- Joins a nylon steering arm to the link of a model truck.
- Datum: the underside of the arm's head, where the part bears. The head is 7.6 mm wide there and 7.3 mm deep, with an M2.5 thread right through it.
- Ball: Ø4.8 mm, the model-car size, with its centre 4.9 mm below the datum.
- Link eye on the ball: nylon, Ø7.8 mm and 4 mm thick, with mouths of 4.6 mm. It snaps on from below, spins freely and tilts up to 15°.
- Load: 13 N sideways at the ball's centre, in both directions.
- It must be tightened from below, since the arm's top may be covered.
- Used outdoors in dust and damp air.
- One per servo, 200,000 a year.

Everything but the drive is round, so the stud is turned from free-cutting steel bar, then broached, tumbled and nickel plated against rust.

- A flange of Ø5.8 × 1 mm spreads the side load on the nylon. An eye tilted 15° reaches 2.9 mm up from the ball's centre, and the flange begins at 3.9 mm.
- The neck is Ø2.5 mm, with 0.6 mm fillets at both ends.
- The shank is M2.5 and 6.5 mm long, within the 7.3 mm head. A 1.4 mm relief of Ø1.9 lets the flange pull up flat. It is the weakest section: if the flange helped nothing, the stud would be held only from its first thread, and 13 N × 6.3 mm would give 122 MPa there, which is still low for steel.
- The drive is a 1.5 mm hexagon socket in the ball's end, reached from below. A 0.4 mm flat gives the broach a square start, and a drilled hole 0.5 mm deeper takes its chips.

CAD program (OpenSCAD, mm):

```openscad
// Ball stud. The flange bears on z = 0; the ball is above it and the thread below.

$fn = 96;
eps = 0.01;

ball_d = 4.8;
ball_drop = 4.9;
stud_neck_d = 2.5;
stud_neck_r = 0.6;
stud_flange_d = 5.8;
stud_flange_t = 1;
stud_thread = 2.5;
stud_l = 6.5;
relief_d = 1.9;
relief_l = 1.4;
// hexagon socket in the ball
stud_key = 1.5;
stud_key_depth = 1.5;
chip_room = 0.5;
ball_flat = 0.4;

r = ball_d / 2;
top = ball_drop + r - ball_flat;

// The neck fillets are centred on this radius; the upper one touches the ball at angle waist.
fillet_x = stud_neck_d / 2 + stud_neck_r;
waist = -acos(fillet_x / (r + stud_neck_r));
fillet_z = ball_drop + (r + stud_neck_r) * sin(waist);
crown = asin((r - ball_flat) / r);

function arc(c, r, a, b, n) =
    [for (i = [0:n]) let (t = a + (b - a) * i / n) c + r * [cos(t), sin(t)]];

module profile() {
    polygon(concat(
        [
            [0, top],
            [0, -stud_l],
            [stud_thread / 2 - 0.3, -stud_l],
            [stud_thread / 2, 0.3 - stud_l],
            [stud_thread / 2, -relief_l],
            [relief_d / 2, -relief_l],
            [relief_d / 2, 0],
            [stud_flange_d / 2, 0],
            [stud_flange_d / 2, stud_flange_t]
        ],
        arc([fillet_x, stud_flange_t + stud_neck_r], stud_neck_r, 270, 180, 24),
        arc([fillet_x, fillet_z], stud_neck_r, 180, 180 + waist, 16),
        // the last fillet point is also the first point of the ball
        [for (i = [1:32])
            let (t = waist + (crown - waist) * i / 32)
            [r * cos(t), ball_drop + r * sin(t)]]
    ));
}

module socket() {
    translate([0, 0, top - stud_key_depth])
        cylinder(r = stud_key / 2 / cos(30), h = stud_key_depth + eps, $fn = 6);
    // chip room, with facets parallel to the flats of the hexagon
    translate([0, 0, top - stud_key_depth - chip_room])
        rotate(180 / $fn)
            cylinder(d = stud_key, h = chip_room + eps);
}

difference() {
    rotate_extrude() profile();
    socket();
}
```
